The hub turns on two tapered bearings and carries both the rim and the ring gear of a driven wheel. Datum is the tyre's middle, positive toward the motor.

Bearing outer rings are 85 mm, running from −12 to +2 and from +7 to +21. A 90 × 7 seal ends at +32, and a fixed flange stands at +33. The ring gear seats at −25. It has a 132 mm bore 5.5 mm deep, a 186 mm flange, eight 9 mm holes on 168 mm from 0° and four countersunk M5 holes midway between alternate pairs, from 22.5°. The rim's screws pass through those eight holes. Fluid grease must not escape at this joint. A fixed nut of 80 mm and a fixed carrier of 100 mm reach in from the gear side, to −15 and −24.

Wheel load is 9.8 kN, with 4.9 kN sideways at 135 mm radius. 400 needed yearly.

A flange of 186 mm on a barrel of 100 mm wastes most of a solid bar. I cast it in ductile iron, flange up, and turn it all over.

The bearing seats are bored slightly under 85 mm, because the outer rings turn relative to the load and must not creep. A 5 mm shoulder between them, at 79 mm bore, takes the thrust of both. The barrel leaves 7.5 mm of wall around the bearings and 5 mm around the seal.

The flange is 11 mm thick and tapped through: eight M8 for the rim and four M5 that hold the ring gear while the rim is off. Side force and offset load give about 910 N·m at this joint, or 4 × 910 / (8 × 0.168) = 2.7 kN on the worst M8.

A 132 mm spigot centres the ring gear and carries an O-ring groove. It is bored to 120 mm, which clears the fixed carrier by 10 mm all round. A cone blends flange into barrel.

The model, in build123d:

```python
"""Hub."""

import math
from collections import namedtuple
from build123d import *

Turned = namedtuple("Turned", "outside inside grooves", defaults=((), ()))
Holes = namedtuple("Holes", "kind d depth at way through head pitch", defaults=("+Z", False, None, None))
Taper = namedtuple("Taper", "bore outside width cup")
WAYS = {"+X": (1, 0, 0), "-X": (-1, 0, 0), "+Y": (0, 1, 0), "-Y": (0, -1, 0), "+Z": (0, 0, 1), "-Z": (0, 0, -1)}
PITCH = {3: 0.5, 4: 0.7, 5: 0.8, 6: 1, 8: 1.25, 10: 1.5}
PILOT_PLAY = 0.05
SEAT_P7 = 0.04


def polar(radius, angle):
    return radius * math.cos(math.radians(angle)), radius * math.sin(math.radians(angle))


def bolt_circle(pcd, count, start, z, centre=(0, 0)):
    spots = [polar(pcd / 2, start + 360 * k / count) for k in range(count)]
    return [(centre[0] + x, centre[1] + y, z) for x, y in spots]


T32912 = Taper(60, 85, 17, 14)
HUB_SEAL = (70, 90, 7)
INNER_CONE_Z, OUTER_CONE_Z = 24, -15  # back faces of the two wheel bearings
HUB_FACE = -25
HUB_END = 32
HUB_FLANGE_D = 186
WHEEL_PCD = 168
GEAR_SPIGOT = 132
CUP_SEATS, CUP_BORE = (OUTER_CONE_Z + T32912.width, INNER_CONE_Z - T32912.width), T32912.outside - SEAT_P7
ORING_GROOVE = 129.6
ORING_GROOVE_W = 2.2
HUB = Turned(
    [(GEAR_SPIGOT - PILOT_PLAY, -30, 0.5), (GEAR_SPIGOT - PILOT_PLAY, HUB_FACE), (HUB_FLANGE_D, HUB_FACE, 0.5), (HUB_FLANGE_D, -14, 1), (110, -14), (100, -9), (100, HUB_END, 1)],
    [(120, -30, 0.5), (120, -22), (CUP_BORE, -22, 0.8), (CUP_BORE, CUP_SEATS[0]), (79, CUP_SEATS[0]), (79, CUP_SEATS[1]), (CUP_BORE, CUP_SEATS[1]), (CUP_BORE, HUB_END - HUB_SEAL[2], 0.5),
     (HUB_SEAL[1], HUB_END - HUB_SEAL[2]), (HUB_SEAL[1], HUB_END, 0.8)],
    [(ORING_GROOVE, -29, -29 + ORING_GROOVE_W)])
HUB_WHEEL_TAPS = Holes("tap", 8, 11, bolt_circle(WHEEL_PCD, 8, 0, HUB_FACE), "-Z", True)
HUB_GEAR_TAPS = Holes("tap", 5, 11, bolt_circle(WHEEL_PCD, 4, 22.5, HUB_FACE), "-Z", True)
HIGH = (Align.CENTER, Align.CENTER, Align.MAX)


def broken(outline, start, end):
    """An outline with its chamfers cut; start and end are the diameters to which its end faces run."""
    ring = [(start, outline[0][1]), *outline, (end, outline[-1][1])]
    points = []
    for before, corner, after in zip(ring, ring[1:], ring[2:]):
        if len(corner) == 2:
            points.append(corner)
            continue
        for other in (before, after):
            run = math.hypot((other[0] - corner[0]) / 2, other[1] - corner[1])
            points.append(tuple(c + (o - c) * corner[2] / run for c, o in zip(corner[:2], other)))
    return points


def outlines(shape):
    outside = broken(shape.outside, 0, 0)
    inside = broken(shape.inside, shape.outside[0][0], shape.outside[-1][0]) if shape.inside else []
    return outside, inside


def is_inner_groove(shape, groove):
    _, low, high = groove
    wall = lambda line: next((a[0] for a, b in zip(line, line[1:]) if a[1] <= (low + high) / 2 <= b[1]), 0)
    return abs(wall(shape.inside) - groove[0]) < abs(wall(shape.outside) - groove[0])


def radial_face(points):
    return Face(Wire.make_polygon([(d / 2, 0, z) for d, z in points]))


def half_section(shape):
    outside, inside = outlines(shape)
    low, high = outside[0][1], outside[-1][1]
    if not inside:
        inside = [(0, low), (0, high)]
    elif inside[0][1] > low:
        inside = [(0, low), *inside]
    face = radial_face(outside + inside[::-1])
    for groove in shape.grooves:
        floor, start, end = groove
        mouth = floor + (-12 if is_inner_groove(shape, groove) else 12)
        face -= radial_face([(floor, start), (mouth, start), (mouth, end), (floor, end)])
    return face


def mouth(point, way):
    return Location(Plane(point, z_dir=WAYS[way]))


def tap_drill(d, pitch=None):
    return round(d - (pitch or PITCH[d]) + 0.01, 1)


def ream_drill(d):
    return round(d - 0.2, 1)


def drilled_depth(holes):
    """How deep the drill's full diameter goes before the tap or the reamer."""
    if holes.through or holes.kind == "drill":
        return holes.depth
    return holes.depth + (2.5 * PITCH[holes.d] if holes.kind == "tap" else 1)


def drill(*rows):
    for holes in rows:
        with Locations(*(mouth(point, holes.way) for point in holes.at)):
            Cylinder(holes.d / 2, holes.depth, align=HIGH, mode=Mode.SUBTRACT)
            if drilled_depth(holes) > holes.depth:
                Cylinder((tap_drill(holes.d) if holes.kind == "tap" else ream_drill(holes.d)) / 2, drilled_depth(holes), align=HIGH, mode=Mode.SUBTRACT)
            if isinstance(holes.head, tuple):
                Cylinder(holes.head[0] / 2, holes.head[1], align=HIGH, mode=Mode.SUBTRACT)
            elif holes.head:
                Cone(holes.d / 2, holes.head / 2, (holes.head - holes.d) / 2, align=HIGH, mode=Mode.SUBTRACT)


def turned(shape, *holes):
    with BuildPart() as piece:
        revolve(half_section(shape), Axis.Z)
        drill(*holes)
    return piece.part


result = turned(HUB, HUB_WHEEL_TAPS, HUB_GEAR_TAPS)
```
